- Upright at each side of a robot's body, carrying covers, cross rails and, on the left only, a camera lift. Two in each robot, 120 a year.
- Datum: the deck's top, the body's fore-and-aft middle, and an upright plane just inside the covers.
- Deck, 3 mm: two M4 screws from below, 14.7 mm inboard, ±16 mm fore and aft.
- Cross rails: they lie on a face 35 mm behind the middle; M4 screws 12.7 mm inboard, at heights 235 ±9 and 490 ±9 mm.
- Covers: M4 screws from outside, ±24.5 mm fore and aft, 155 and 400 mm up, 3° off square.
- Lift rail: three M5 bolts on the middle line, 195, 315 and 425 mm up.
- An air hood stands 25.7 mm inboard, and its floor's edge 24.7 mm, from 165 mm up.
- Load: 115 N upward, as people lift the robot by a grip in the front cover, 260 mm ahead of the middle. It reaches the post through the front cover screws.

Screws arrive from four directions, and most of their far sides can't be reached once the covers close. I therefore want threads in the post itself. In 4 mm 5052 sheet an M4 thread has more than five turns, which does without loose nuts.

The post is a laser-cut channel, 70 mm wide with 22 mm flanges. The width puts a flange exactly where the cross rails lie, and the flanges end 2.7 mm short of the air hood's floor. At the bottom the web narrows to 52 mm and bends inward as a 26 mm foot. Lifting is too much for that foot alone. The grip's pull tips the post about the foot's rear edge, and the front screw, 42 mm from that edge, must hold 115 x 286 / 42 = 783 N. This bends the foot by 783 x 14.7 = 11,500 N mm, or 196 MPa across the thread, and 5052-H32 yields at about 190.

Each post is therefore tied to the air hood's floor, and both flanges carry one more M4 thread for this, 12.7 mm inboard and 150 mm up. I ask the air hood's designer for the tie: a 22 x 22 x 3 mm steel angle under the floor, 45 mm long, with an M4 screw to the floor and one to the post's rear flange. Its upper leg is cut short of that flange. The tie holds the tipping with 115 x 260 / 150 = 199 N, and leaves the foot 115 x 14.7 = 1,690 N mm, only 14 MPa. Until the ties are fitted, nobody may lift the robot by the front grip.

Left and right are one piece, turned half round. So both flanges carry the rails' and the tie's threads, and both posts carry the lift's 5.5 mm holes, though only the left uses them. A few spare holes cost less than a second part to stock. The threads' holes are drilled and tapped after bending, so the bends can't shift them.

CAD program (CadQuery, mm):

```python
"""Side post. A channel with its web's outer face on x = 0; left and right are alike.

It stands on z = 0, the deck's top, and inboard is toward -x. The screws' places are first given from the ground and the robot's middle.
"""

from math import copysign, cos, radians, sin, tan
import cadquery as cq

SIDES = (-1, 1)
CLEAR = {3: 3.4, 4: 4.5, 5: 5.5, 6: 6.6, 10: 10.5}
SIDE_X, DRAFT, SEAM_R = 178, 3, 100  # the sides draw in from a round at the seam
SHELL_SCREW_Y = 24.5
SHELL_SCREW_Z = (480, 725)
RAIL_SCREW_Z = (520, 640, 750)
UPPER_Z = 325
POST_X, POST_HALF, POST_FLANGE, POST_TOP, POST_T, POST_FOOT = 173.7, 35, 22, 860, 4, (26, 26)
POST_SCREW = (159, 16)
CROSS_Z = (560, 815)
CROSS_SCREW = (161, 9)
TIE_Z = 475  # the angle that ties the post to the air hood's floor


def on_side(y, z):
    """A place on the body's flat side: z outward."""
    a = radians(DRAFT)
    x = SIDE_X - (abs(y) - SEAM_R * tan(a / 2)) * tan(a)
    return cq.Plane(origin=(x - POST_X, y, z - UPPER_Z), xDir=(0, 0, 1), normal=(cos(a), copysign(sin(a), y), 0))


POST_BOLTS = [(POST_SCREW[0] - POST_X, s * POST_SCREW[1]) for s in SIDES]
CROSS_BOLTS = [(CROSS_SCREW[0] - POST_X, z + s * CROSS_SCREW[1] - UPPER_Z) for z in CROSS_Z for s in SIDES]
TIE_BOLTS = [(CROSS_SCREW[0] - POST_X, TIE_Z - UPPER_Z)]
RAIL_BOLTS = [(0, z - UPPER_Z) for z in RAIL_SCREW_Z]
SHELL_SCREWS = [on_side(s * SHELL_SCREW_Y, z) for s in SIDES for z in SHELL_SCREW_Z]

# bends have one thickness' inside radius
height = POST_TOP - UPPER_Z - 4 * POST_T
channel_inside = (
    cq.Workplane("XY", origin=(-POST_FLANGE, 0, 4 * POST_T))
    .box(POST_FLANGE - POST_T, 2 * (POST_HALF - POST_T), height, centered=(False, True, False))
    .edges("|Z and >X")
    .fillet(POST_T)
)
channel = (
    cq.Workplane("XY", origin=(-POST_FLANGE, 0, 4 * POST_T))
    .box(POST_FLANGE, 2 * POST_HALF, height, centered=(False, True, False))
    .edges("|Z and >X")
    .fillet(2 * POST_T)
    .cut(channel_inside)
)

foot_inside = (
    cq.Workplane("XY", origin=(-POST_FOOT[0], 0, POST_T))
    .box(POST_FOOT[0] - POST_T, 2 * POST_FOOT[1], 4 * POST_T, centered=(False, True, False))
    .edges("|Y and >X and <Z")
    .fillet(POST_T)
)
foot = (
    cq.Workplane("XY", origin=(-POST_FOOT[0], 0, 0))
    .box(POST_FOOT[0], 2 * POST_FOOT[1], 5 * POST_T, centered=(False, True, False))
    .edges("|Y and >X and <Z")
    .fillet(2 * POST_T)
    .cut(foot_inside)
)

part = (
    channel.union(foot)
    .cut(cq.Workplane("XY").pushPoints(POST_BOLTS).circle(4 / 2).extrude(9, both=True))
    .cut(cq.Workplane("XZ").pushPoints(CROSS_BOLTS + TIE_BOLTS).circle(4 / 2).extrude(POST_HALF + 9, both=True))
    .cut(cq.Workplane("YZ").pushPoints(RAIL_BOLTS).circle(CLEAR[5] / 2).extrude(6, both=True))
)
for place in SHELL_SCREWS:
    part = part.cut(cq.Workplane(place).circle(4 / 2).extrude(9, both=True))

result = part
```
